- Closes a toy aircraft's battery case for good; children must not be able to open it.
- Datum: the case's open top, y = 0 at the aircraft's middle, tail to +y.
- The PP case runs from y = -27.2 to 38.4. It is 32.4 mm wide outside at y = 0, widening 0.6° a side toward the tail, with 0.9 mm walls and a 1.5 mm chamfer round its nose.
- The bay that it slides into leaves 1.1 mm above the case's top.
- A connector fills the middle of the case's front wall, up to the top.
- The cells' upper face lies about 2 mm below the top; foam between presses on the lid, and the cells may swell.
- In a 50 g knock the 23 g pack pushes up with 11 N.
- 100,000 a year.

Screws or clips would take height that the bay doesn't have, and a child could undo them. I weld the lid ultrasonically, so it has to be the same PP as the case. It is injection moulded in a two-plate mould parted at the welding face. The tongue's inner face and the plate's rim lean 1° so that they draw from that mould. If they followed the lean of the case's walls, they would be undercut by 0.03 and 0.02 mm.

The plate is 0.9 mm thick, which leaves about 0.2 mm under the bay's roof. A tongue 1.6 mm deep runs inside both sides, the tail and the front on both sides of the connector. Its tip fits freely and locates the lid. The band above it, 0.7 mm high, stands 0.25 mm into the case's wall and melts as the lid goes down. PP welds better on such a shear joint than on a small pointed bead.

The weld is about 176 mm long: 176 × 0.7 = 123 mm², so 11 N gives only 0.1 MPa. The tongue leaves out the middle 11 mm of the front, where the connector stands. Inside it the underside is flat, so the cells keep their room.

The front is welded to keep children out. Without that weld its edge would be free for 30 mm between the side welds and rest on less than 0.1 mm of a 0.9 mm front wall, so a fingernail or a coin could pry it up over the cells. I ask the case's designer to grow the front wall inward from 0.9 to 2 mm on both sides of the connector, from 5.5 mm off the middle to the corners. Without that the front band has nothing to melt into, and the lid doesn't keep children out. At 1.7 mm the nose's chamfer would leave only 0.4 mm of wall outside the band at the corners; 2 mm leaves 0.6 mm, about as much as at the sides.

Over the connector 11 mm of the edge stays free. It lies on the connector, which leaves no gap for a fingernail, and so short a span bends about 20 times less than 30 mm would: (30 / 11)³ = 20.

The part in CadQuery (millimetres):

```python
"""Battery lid. Its tongue runs inside the case's walls, except at the connector. The tip locates the lid, and the band above it is welded.
The case's open top lies at z = -24.37 at y = 0, and rises 0.6° toward the tail."""

import math
import cadquery as cq

DRAFT = 1
LEAN = math.tan(math.radians(DRAFT))
LEAD_IN = 0.3
SPLIT_Z = -22
FRAME_WALL, PLAY = 0.85, 0.1
BAY_W = 34.6
BAY_TOP_Z = -22.4
BAY_FLOOR_Z = -42
BAY_TAPER = math.tan(math.radians(0.6))  # the bay widens toward the tail
CASE_WALL, CASE_PLAY, CASE_FRONT_Y, CASE_REAR_Y, NOSE_LEAD, LID_T = 0.9, 0.2, -27.2, 38.4, 1.5, 0.9
TONGUE_H, WELD_H, WELD_SHEAR = 1.6, 0.7, 0.25  # shear joint: the band round the lid's tongue melts into the case's wall
FRONT_WALL, CONNECTOR_X = 2, 5.5  # the case's front wall beside the connector, and how far off the middle it begins
CASE_INSET = FRAME_WALL + CASE_PLAY
LID_Z = BAY_TOP_Z - CASE_INSET - LID_T - 0.02
LID_PLANE = cq.Plane(origin=(0, 0, LID_Z), xDir=(1, 0, 0), normal=(0, -BAY_TAPER, 1))


def bay(inset, front, rear):
    """The battery bay's outside, less inset all round, between two stations."""
    half = lambda y: BAY_W / 2 + y * BAY_TAPER - inset
    top, low = lambda y: BAY_TOP_Z + y * BAY_TAPER - inset, lambda y: BAY_FLOOR_Z - y * BAY_TAPER + inset
    profile = (
        cq.Workplane("YZ")
        .polyline([(y, z(y)) for y, z in ((front - 1, low), (rear + 1, low), (rear + 1, top), (front - 1, top))])
        .close()
        .extrude(BAY_W, both=True)
    )
    return (
        cq.Workplane("XY", origin=(0, 0, SPLIT_Z))
        .polyline([(half(front), front), (half(rear), rear), (-half(rear), rear), (-half(front), front)])
        .close()
        .extrude(SPLIT_Z, taper=DRAFT)
        .intersect(profile)
    )


def case():
    """The battery case's outside: chamfered at the nose."""
    return bay(CASE_INSET, CASE_FRONT_Y, CASE_REAR_Y).faces("<Y").edges().chamfer(NOSE_LEAD)


def drafted(side, depth=0):
    """A solid from above the lid down to that depth under the welding face, widening downward by the draft. Its outline's right side is given."""
    height = 2 * LID_T + depth
    return (
        cq.Workplane(LID_PLANE)
        .workplane(offset=-depth)
        .polyline([*side, *[(-x, y) for x, y in side[::-1]]])
        .close()
        .offset2D(height * LEAN, "intersection")  # the outline is given at the top
        .extrude(height, taper=DRAFT)
    )


start, wall, end = CASE_FRONT_Y + FRONT_WALL, CASE_INSET + CASE_WALL, CASE_REAR_Y - CASE_WALL
half = lambda y: BAY_W / 2 + y * BAY_TAPER - wall - (SPLIT_Z - LID_Z) * LEAN + WELD_SHEAR
inner = lambda y: (half(y) - WELD_SHEAR - FRAME_WALL, y)  # the tongue's inner face
rim = lambda y: half(y) - WELD_SHEAR + CASE_WALL - PLAY  # the plate's, just inside the case's outside
front, nose, rear = CASE_FRONT_Y + NOSE_LEAD - LID_T + LEAD_IN, CASE_FRONT_Y + NOSE_LEAD + PLAY, CASE_REAR_Y - PLAY

band = [(side * half(y), y) for side, y in ((1, start - WELD_SHEAR), (1, end + WELD_SHEAR), (-1, end + WELD_SHEAR), (-1, start - WELD_SHEAR))]
shear = cq.Workplane(LID_PLANE).workplane(offset=-WELD_H).polyline(band).close().extrude(-2 * WELD_SHEAR, taper=45)
below = cq.Workplane(LID_PLANE).workplane(offset=-TONGUE_H).rect(3 * BAY_W, 3 * BAY_W).extrude(BAY_FLOOR_Z)
tongue = (
    cq.Workplane(LID_PLANE)
    .workplane(offset=-WELD_H)
    .polyline(band)
    .close()
    .extrude(WELD_H + LID_T / 2)
    .union(shear)
    .union(bay(wall + PLAY / 2, start + PLAY / 2, end - PLAY / 2).translate((0, 0, LID_T / 2)))
    .cut(drafted([inner(start + FRAME_WALL), inner(end - FRAME_WALL)], 2 * TONGUE_H))
    .cut(drafted([(CONNECTOR_X, start - FRAME_WALL), (CONNECTOR_X, start + 2 * FRAME_WALL)], 2 * TONGUE_H))  # gap for the connector
    .cut(below)
)
lid = (
    drafted([(rim(nose) - (nose - front), front), (rim(nose), nose), (rim(rear), rear)])
    .intersect(case())
    .union(tongue)
)

result = lid
```
